Ten power units of a warehouse robot, 3 kg in all, stand on one carrier beside a steered wheel. 300 a year. x from the robot's centre line, to the left when looking toward the end; y from its middle toward the end.

- Supports: two ledges, M5 threads at x 110 and 210, y 230 and 530. Frame walls at y 210 and 550 and at x 300. The top flange of the wall at x 300 lies higher than the carrier's sheet and reaches in to x 231 between y 470 and 550.
- The wheel's steering gear reaches x −30. Keep its spray and dirt off the units.
- Units take M4 screws from above, in pairs. At x 25, 65, 105: y 251 and 379. At x 35, 95, 155: y 431 and 499. At x 160: y 246 and 404. At x 210: y 266 and 364, 419 and 501. At y 405: x 17 and 119.
- Three of the units are motor amplifiers that give off heat downward.
- The wired carrier is lifted in and out by hand, with the lift frame off; one of its tubes lies over y 515 to 555.

Since the carrier is wired on the bench and lifted in as a unit, it should be light and take every screw from above. It is one 3 mm sheet of aluminium 5052, 235 x 330 mm, weighing about 0.8 kg. Aluminium also spreads the amplifiers' heat better than steel would.

The edge toward the wheel, at x −5, is folded up 60 mm. That wall keeps spray off the units and stiffens the edge that runs free between the two ledges. A separate guard would need its own screws.

The units' twenty holes are 5.4 mm, for M4 clinch nuts pressed in from below. A direct thread in 3 mm aluminium could strip after a few service visits, and loose nuts can't be reached once the tray is in. Four 5.5 mm holes match the ledges. The length leaves 5 mm to the frame wall at each end, enough to lower the tray in straight. The side wall's flange leaves only 1 mm beside the edge at x 230, so the tray is held a few millimetres toward the wheel until it is past; there are 25 mm to the steering gear.

The model, in FreeCAD:

```python
"""Power tray. x runs from the robot's centre line; y is negative toward the robot's end; z = 0 is the sheet's underside."""

import math

import FreeCAD as App
import Part
from FreeCAD import Vector

FRAME_T = 4
END_Y = 554
BAY_Y = 206
INNER_Y = END_Y - FRAME_T
LEDGE_SCREW_Y = 20
LEDGE_SCREW_XS = (110, 210)
TRAY_T = 3
TRAY_XS = (-5, 230)
TRAY_YS = (-545, -215)
SPLASH_H = 60
EAR = 12
UNITS = {
    "Amplifier": (34, 116, 66),
    "Brake relay": (24, 90, 66),
    "Contactor": (56, 56, 51),
    "Precharge contactor": (56, 56, 51),
    "Charge diode": (40, 70, 31),
    "Bus block": (40, 146, 36),
    "Main fuse": (30, 86, 31),
}
FRONT_AMPS = [(25, -315, 0), (65, -315, 0), (105, -315, 0)]
POWER_TRAY = {"Amplifier": FRONT_AMPS, "Contactor": [(95, -465, 180), (155, -465, 0)], "Precharge contactor": [(35, -465, 0)], "Charge diode": [(210, -460, 0)],
              "Bus block": [(160, -325, 0)], "Main fuse": [(210, -315, 0)], "Brake relay": [(68, -405, 90)]}
CLEAR = {3: 3.4, 4: 4.5, 5: 5.5, 6: 6.6, 8: 9, 10: 11}
CLINCH = {4: (5.4, 7.9, 2), 6: (8.7, 11, 4)}  # self-clinching nuts: hole, body and its height


def holes(spots, d):
    """Drills for holes through the tray's floor."""
    return [Part.makeCylinder(d / 2, TRAY_T, Vector(x, y, 0)) for x, y in spots]


def folded(t, r):
    """Section of the folded sheet, at the tray's low y end; r is the inner radius."""
    (x0, x1), y = TRAY_XS, TRAY_YS[0]
    bend = r + t
    point = lambda x, z: Vector(x, y, z)
    on_bend = lambda radius: point(x0 + bend - radius * math.sqrt(0.5), bend - radius * math.sqrt(0.5))
    edges = [
        Part.LineSegment(point(x0, SPLASH_H), point(x0, bend)),
        Part.Arc(point(x0, bend), on_bend(bend), point(x0 + bend, 0)),
        Part.LineSegment(point(x0 + bend, 0), point(x1, 0)),
        Part.LineSegment(point(x1, 0), point(x1, t)),
        Part.LineSegment(point(x1, t), point(x0 + bend, t)),
        Part.Arc(point(x0 + bend, t), on_bend(r), point(x0 + t, bend)),
        Part.LineSegment(point(x0 + t, bend), point(x0 + t, SPLASH_H)),
        Part.LineSegment(point(x0 + t, SPLASH_H), point(x0, SPLASH_H)),
    ]
    return Part.Face(Part.Wire([e.toShape() for e in edges]))


def ears(name):
    reach = UNITS[name][1] / 2 + EAR / 2
    return [Vector(0, -reach, 0), Vector(0, reach, 0)]


def unit_screws(layout):
    """Where the screws of the units of a layout stand."""
    screws = []
    for name, spots in layout.items():
        for x, y, turn in spots:
            place = App.Placement(Vector(x, y, 0), App.Rotation(Vector(0, 0, 1), turn))
            for ear in ears(name):
                p = place.multVec(ear)
                screws.append((p.x, p.y))
    return screws


def span(ends):
    return ends[1] - ends[0]


def tray_holes(layout, fixings, size):
    return holes(fixings, CLEAR[size]) + holes(unit_screws(layout), CLINCH[4][0])


TRAY_FIXINGS = [(x, y) for x in LEDGE_SCREW_XS for y in (LEDGE_SCREW_Y - INNER_Y, -BAY_Y - FRAME_T - LEDGE_SCREW_Y)]


def end_tray(layout):
    """Its edge toward the drive wheel is turned up as a splash wall."""
    sheet = folded(TRAY_T, TRAY_T + 1).extrude(Vector(0, span(TRAY_YS), 0))
    return sheet.cut(tray_holes(layout, TRAY_FIXINGS, 5))


def make_power_tray():
    return end_tray(POWER_TRAY)


result = make_power_tray()
Part.show(result)
```
